- Base of a gantry carriage; a lifting mast passes through it.
- Datum: mast axis; x along travel, y across.
- Rail blocks at (±175,±290), M6 on 35×35, threads 8 deep, screwed from above.
- Mast and its guide plate need x -40 to 110, y ±90.
- Guide plate's ribs: M10 at (146,±96),(210,±96); dowels (178,±96).
- Lift drive's bracket: M8 (6,115),(6,178); dowel (6,135). Its rib: M10 (50,190),(114,190); dowel (82,190).
- Traverse drive at (135,-208): needs a 96 mm square window; M8 on 154×80; M6 (117,-134),(153,-134).
- Striker below: M10 (135,165),(185,165).
- Switches M12×1: (55,240),(115,240),(85,215).
- M6: (150,250),(185,250),(175,290),(±22,290).
- M5: (-140,212),(-40,212),(180,120),(180,220),(71,-188),(199,-188).
- Guard round the edge: 480×640 outside, 1.5 mm sheet, M5.
- Hard stop: 3.8 kN·m about y.
- Indoors, dust; 30 a year.

Every unit on the carriage takes its position from this plate, so it is one piece of S235 with both faces milled: 25 mm stock down to 20 mm. Laser cutting makes the outline and openings first.

The size, 477 × 637 mm, fills the guard. The mast's opening, 163 × 190 mm, leaves 5 mm beside the guide plate.

The hard stop sets the thickness. The moment puts 3,800 / 0.35 = 10.9 kN on each pair of blocks. At x = 110, where mast opening, drive window and two holes overlap, 341 mm of width remains. There the stress is 10,900 × 285 / (341 × 20² / 6) = 137 MPa. At 12 mm it would be about 380 MPa, beyond yield.

Block screws are sunk 7 mm, so an M6 × 20 reaches 7 mm into the 8 mm threads. The holes for blocks and striker are made in one set-up, the rest in a jig; the dowel holes are reamed together with the mating pieces at assembly. The guard screws into blind M5 threads in the edges.

The part in FreeCAD (millimetres):

```python
"""Carriage base."""

import FreeCAD as App
import Part
from FreeCAD import Vector

X, Y, Z = Vector(1, 0, 0), Vector(0, 1, 0), Vector(0, 0, 1)
SIDES = (-1, 1)


def row(count, pitch):
    return [(k - (count - 1) / 2) * pitch for k in range(count)]


def four(dx, dy):
    return [(i * dx / 2, j * dy / 2) for i in SIDES for j in SIDES]


PITCH = {4: 0.7, 5: 0.8, 6: 1, 8: 1.25, 10: 1.5, 12: 1.75}
CLEAR = {4: 4.5, 5: 5.5, 6: 6.6, 8: 9, 10: 11, 12: 13.5}
M12_FINE = (12, 1)
COUNTERBORE = {6: (11, 7), 10: (18, 11)}      # diameter and depth for cap screws
DOWEL_D = 6
BLOCK_H = 40
BLOCK_SCREWS = four(35, 35)
PINION_L = 43
SHAFT_COLLAR = 12
RAIL_Y = 290
BLOCK_X = 175
TRAVERSE_PINION = (135, -208)      # on the carriage
ABSORBER_Y = 165
STRIKER_X = 160
STRIKER_SCREWS = row(2, 50)
GUARD_L = 480
GUARD_W = 640
SHEET_T = 1.5
PLATE_T = 20
BRACKET_T = 16
BASE_L, BASE_W = GUARD_L - 2 * SHEET_T, GUARD_W - 2 * SHEET_T
MAST = 80
RAIL_PLATE_T = 12
SEAT_CUT = 2
LAND_X = MAST / 2 + RAIL_PLATE_T
LIFT_SEAT_X, RACK_SEAT_X = LAND_X - SEAT_CUT, MAST / 2 + SEAT_CUT
UPRIGHT_X = LIFT_SEAT_X + BLOCK_H
OPENING_X, OPENING_W = (-52, UPRIGHT_X + PLATE_T + 1), 190
REDUCER_PLATE_T = 12
REDUCER_PLATE_SCREWS = four(154, 80)
PINION_WINDOW = 96
HOOD_SCREWS = [(20, z) for z in row(2, 128)]
LIFT_FACE_X = RACK_SEAT_X - 1 - PINION_L - SHAFT_COLLAR      # the teeth lie at the middle of the shaft
BRACKET_X = LIFT_FACE_X + REDUCER_PLATE_T
BRACKET_SCREWS, BRACKET_DOWEL = (115, 178), 135
RIBS = [(UPRIGHT_X + PLATE_T, -96), (UPRIGHT_X + PLATE_T, 96), (BRACKET_X + BRACKET_T, 190)]
RIB_FOOT_SCREWS = (36, 100)
RIB_FOOT_DOWEL = 68
BASE_CLAMPS = four(400, 100) + [(0, y) for y in row(2, 520)]
JACK_Y = 74
JACK_SCREWS = row(2, 36)
GUARD_SCREWS = [(s * BASE_L / 2, y, X * s) for s in SIDES for y in row(3, 190)] + [(x, s * BASE_W / 2, Y * s) for s in SIDES for x in (-215, 45)]
TRAVERSE_SWITCHES = [(55, 240), (115, 240), (85, 215)]      # x, y: two limits and home
CARRIER_SCREWS = [(150, 250), (185, 250), (175, 290)]
CHAIN_POST_SCREWS = [(x, 290) for x in row(2, 44)]
VALVES, JUNCTION = (-90, 212), (180, 170)
UNIT_SCREWS = row(2, 100)      # valve block and junction box


def on(spots, z):
    return [Vector(x, y, z) for x, y in spots]


def drill(shape, mouths, d, depth, up=Z):
    return shape.cut([Part.makeCylinder(d / 2, depth, mouth, -up) for mouth in mouths])


def drill_blind(shape, mouths, d, depth, up=Z):
    """A hole that ends in the point of a 118 degree drill."""
    shape = drill(shape, mouths, d, depth, up)
    return shape.cut([Part.makeCone(d / 2, 0, 0.3 * d, mouth - up * depth, -up) for mouth in mouths])


def core(m):
    return round(m - PITCH[m] + 0.01, 1)


def tap_blind(shape, mouths, m, depth, up=Z):
    shape = drill_blind(shape, mouths, core(m), depth + 3 * PITCH[m], up)
    return drill(shape, mouths, m, depth, up)


def counterbore(shape, spots, thickness, m=6):
    shape = drill(shape, on(spots, thickness), CLEAR[m], thickness)
    return drill(shape, on(spots, thickness), *COUNTERBORE[m])


def circles(shape, spots, d):
    return drill(shape, on(spots, PLATE_T), d, PLATE_T)


def span(xs, ys, radius):
    """A rounded block from xs[0] to xs[1] and ys[0] to ys[1], as thick as the plate."""
    block = Part.makeBox(xs[1] - xs[0], ys[1] - ys[0], PLATE_T, Vector(xs[0], ys[0], 0))
    return block.makeFillet(radius, [e for e in block.Edges if e.BoundBox.ZLength > PLATE_T / 2])


def about(width, middle=0):
    return middle - width / 2, middle + width / 2


TRAVERSE_BLOCKS = [(i * BLOCK_X, s * RAIL_Y) for s in SIDES for i in SIDES]
BASE_BLOCK_SCREWS = [(x + u, y + v) for x, y in TRAVERSE_BLOCKS for u, v in BLOCK_SCREWS]
BASE_RIB_SCREWS = [(x + u, y) for x, y in RIBS for u in RIB_FOOT_SCREWS]
BASE_BRACKET_SCREWS = [(BRACKET_X + BRACKET_T / 2, y) for y in BRACKET_SCREWS]
BASE_STRIKER_SCREWS = [(STRIKER_X + x, ABSORBER_Y) for x in STRIKER_SCREWS]
BASE_DOWELS = [(x + RIB_FOOT_DOWEL, y) for x, y in RIBS] + [(BRACKET_X + BRACKET_T / 2, BRACKET_DOWEL)]
BASE_UNIT_SCREWS = [(VALVES[0] + u, VALVES[1]) for u in UNIT_SCREWS] + [(JUNCTION[0], JUNCTION[1] + u) for u in UNIT_SCREWS]
BASE_HOOD_SCREWS = [(TRAVERSE_PINION[0] + x, TRAVERSE_PINION[1] + y) for y, x in HOOD_SCREWS]


def drive_seat(shape, place):
    """The pinion's window, and the tapped holes for a reducer plate and its jack block."""
    px, py = place
    shape = shape.cut(span(about(PINION_WINDOW, px), about(PINION_WINDOW, py), 8))
    shape = circles(shape, [(px + x, py + y) for x, y in REDUCER_PLATE_SCREWS], 8)
    return circles(shape, [(px + x, py + JACK_Y) for x in JACK_SCREWS], 6)


base = span(about(BASE_L), about(BASE_W), 5)
base = base.cut(span(OPENING_X, about(OPENING_W), 5))
base = drive_seat(base, TRAVERSE_PINION)
base = circles(base, BASE_RIB_SCREWS, CLEAR[10])
base = circles(base, BASE_BRACKET_SCREWS, CLEAR[8])
base = circles(base, BASE_CLAMPS, CLEAR[6])
base = circles(base, BASE_DOWELS, DOWEL_D)
base = circles(base, CARRIER_SCREWS + CHAIN_POST_SCREWS, 6)
base = circles(base, BASE_UNIT_SCREWS + BASE_HOOD_SCREWS, 5)
base = circles(base, TRAVERSE_SWITCHES, M12_FINE[0])
base = counterbore(base, BASE_BLOCK_SCREWS, PLATE_T)
base = counterbore(base, BASE_STRIKER_SCREWS, PLATE_T, 10)
for x, y, out in GUARD_SCREWS:
    base = tap_blind(base, [Vector(x, y, PLATE_T / 2)], 5, 10, out)

result = base.removeSplitter()
Part.show(result)
```
